A gear rack 4.2 m long drives a robot carriage along a welded beam, and this part gives the rack a straight base. The beam's top is plain plate as welded, and the shop can't mill anything beyond 2.5 m. Take the rack's screw line as datum: M8 screws every 125 mm, 34 in all, running down into the beam. The rack is 29 mm square, with its back 12 mm behind the line and its tooth tips 17 mm ahead. The pinion's tips come within 11 mm of the line, and its lower face runs 11 mm above the beam. At peak the drive pushes 10 kN along the rack and 3.6 kN against its back. Sixty pieces a year, two end to end in each gantry.

One bar for the whole rack would be too long to mill, so two bars of 2,125 mm lie end to end. Each has 17 holes of 9 mm, with 62.5 mm left at both ends, so the 125 mm pitch carries on across the joint.

The bar is S355, 30 mm wide and 15 mm high. Milling takes the front down to 11 mm, which brings the rack level with the pinion's lower face. What stays is a shoulder 10 mm wide and 4 mm high, 12 mm behind the screws. It lines the rack up and takes the 3.6 kN.

The front edge stops 8 mm ahead of the screw line, 3 mm short of the pinion's tips.

The bars are lined up on a straight edge and bedded in epoxy, which fills the unevenness of the plate. The rack's own screws then pass through them into the beam.

CAD program (CadQuery, mm):

```python
"""Cross rack seat."""

import cadquery as cq

CLEAR = {3: 3.4, 4: 4.5, 5: 5.5, 6: 6.6, 8: 9, 10: 11, 12: 13.5, 16: 17.5, 20: 22}  # ISO 273 medium

MODULE = 3
RACK_SIZE, RACK_HOLE, RACK_SCREW_PITCH = 29, -14, 125  # square section; screw line, from the pitch line
RACK_BACK = MODULE - RACK_SIZE - RACK_HOLE  # from the screw line

# edges and shoulder from the screw line; heights of the seat and of the bar
length, back, front, shoulder, high, stock, pitch = 2125, -22, 8, RACK_BACK, 11, 15, RACK_SCREW_PITCH

result = (
    cq.Workplane("XZ")
    .polyline([(back, 0), (front, 0), (front, high), (shoulder, high), (shoulder, stock), (back, stock)])
    .close()
    .extrude(length / 2, both=True)
    .copyWorkplane(cq.Workplane("XY", origin=(0, 0, high)))
    .rarray(1, pitch, 1, length // pitch)
    .hole(CLEAR[8], high)
)
```
